- Two of these, facing each other, carry the air cylinder that works a sack gripper's jaw. The cylinder swings about 14° between them.
- Datum: the mounting plate's face and the cylinder's mid-plane.
- The swing axis lies 75.4 mm above the plate. Each trunnion ends 38.45 mm from the mid-plane.
- A shoulder screw joins bracket and trunnion; its shoulder is 12 mm across and 8 mm long.
- The cylinder's body is 75 mm across.
- The plate offers two M8 threads for each bracket, 14 mm from the mid-plane and 24 mm apart along the cylinder. The screws are 16 mm long.
- The cylinder pushes with 1,870 N and pulls with 1,680 N, half on each bracket, at every sack.
- Dusty and damp. 800 a year.

Each side has to hold 935 N at 75 mm above its foot. A simple L of 6.35 mm S355, laser cut and bent once, does it. A one-piece U would need both pivot holes to line up after two bends; two halves can be set on their screws.

The upright's inner face is 40 mm from the mid-plane, which clears the 75 mm body and leaves 1.55 mm to the trunnion. The shoulder is 8 mm long and the sheet 6.35, so the screw tightens on the trunnion and the bracket stays free to turn on it.

The leg is 50 mm wide along the push. Even with all the force level, it bends at about 27 MPa at its root. The foot bears more, because the upright stands 29 mm outside the screws: 935 N × 75.4 mm twist it with 70.5 N m. If the plate under it gave no support, that would make 70,500 / (0.307 × 50 × 6.35²), about 114 MPa of shear, which counts like 197 MPa of tension. S355 yields at 355 MPa and endures about 130 MPa of shear to and fro, so the foot holds at every sack. The top is rounded about the reamed 12 mm hole. The toe stops 1 mm short of the mid-plane, so the two halves don't touch. Zinc plating handles the damp.

CAD program (FreeCAD, mm):

```python
"""Cylinder bracket. One half of the yoke that a jaw cylinder swings in."""

import math
import FreeCAD as App
import Part
from FreeCAD import Vector

CLEAR = {3: 3.4, 4: 4.5, 5: 5.5, 6: 6.6, 8: 9.0, 10: 11.0, 12: 13.5, 16: 17.5, 24: 25.0}
HUB_T, ADAPTER, RISER = 9, (250, 280, 12.7), (40, 32)
RAIL_H = 80
RAIL_TOP = -HUB_T - ADAPTER[2] - RISER[1]
RAIL_BOTTOM = RAIL_TOP - RAIL_H
END_PLATE_T = 9.53
JAW_X = -232
BLOCK_H = 36.5
JAW_Z = RAIL_BOTTOM - END_PLATE_T - BLOCK_H
KNEE_AT = (62, 100)
CYLINDER_SLOPE = 39
TRUNNION = 96
YOKE_T, YOKE_W, YOKE_L, YOKE_R, YOKE_TOE = 6.35, 80, 50, 10, 1
YOKE_SCREWS = [(x, y) for y in (14, -14) for x in (-12, 12)]


def polar(radius, angle):
    return Vector(radius * math.cos(math.radians(angle)), radius * math.sin(math.radians(angle)), 0)


def angle_section(toe, width, height, thickness, radius, x):
    """The section of a sheet bent to an L, from its toe out to width and up to height, in the YZ plane at x."""
    outer = radius + thickness
    bend_y, bend_z = width - outer, outer
    c = math.cos(math.radians(45))

    def at(y, z):
        return Vector(x, y, z)

    edges = [
        Part.LineSegment(at(toe, 0), at(bend_y, 0)),
        Part.Arc(at(bend_y, 0), at(bend_y + outer * c, bend_z - outer * c), at(width, bend_z)),
        Part.LineSegment(at(width, bend_z), at(width, height)),
        Part.LineSegment(at(width, height), at(width - thickness, height)),
        Part.LineSegment(at(width - thickness, height), at(width - thickness, bend_z)),
        Part.Arc(at(width - thickness, bend_z), at(bend_y + radius * c, bend_z - radius * c), at(bend_y, thickness)),
        Part.LineSegment(at(bend_y, thickness), at(toe, thickness)),
        Part.LineSegment(at(toe, thickness), at(toe, 0)),
    ]
    return Part.Face(Part.Wire([e.toShape() for e in edges]))


AXLE = Vector(JAW_X, JAW_Z, 0)
KNEE = AXLE + polar(*KNEE_AT)
YOKE_Z = (KNEE + polar(TRUNNION, 180 - CYLINDER_SLOPE)).y
YOKE_PIVOT = YOKE_Z - RAIL_BOTTOM

section = angle_section(YOKE_TOE, YOKE_W / 2 + YOKE_T, YOKE_PIVOT, YOKE_T, YOKE_R, -YOKE_L / 2)
bracket = section.extrude(Vector(YOKE_L, 0, 0))
boss = Part.makeCylinder(YOKE_L / 2, YOKE_T, Vector(0, YOKE_W / 2, YOKE_PIVOT), Vector(0, 1, 0))
bracket = bracket.fuse(boss).removeSplitter()

holes = [Part.makeCylinder(12 / 2, YOKE_T + 2, Vector(0, YOKE_W / 2 - 1, YOKE_PIVOT), Vector(0, 1, 0))]
for x, y in YOKE_SCREWS[:2]:
    holes.append(Part.makeCylinder(CLEAR[8] / 2, YOKE_T + 2, Vector(x, y, -1)))
bracket = bracket.cut(holes)

result = bracket
Part.show(result)
```
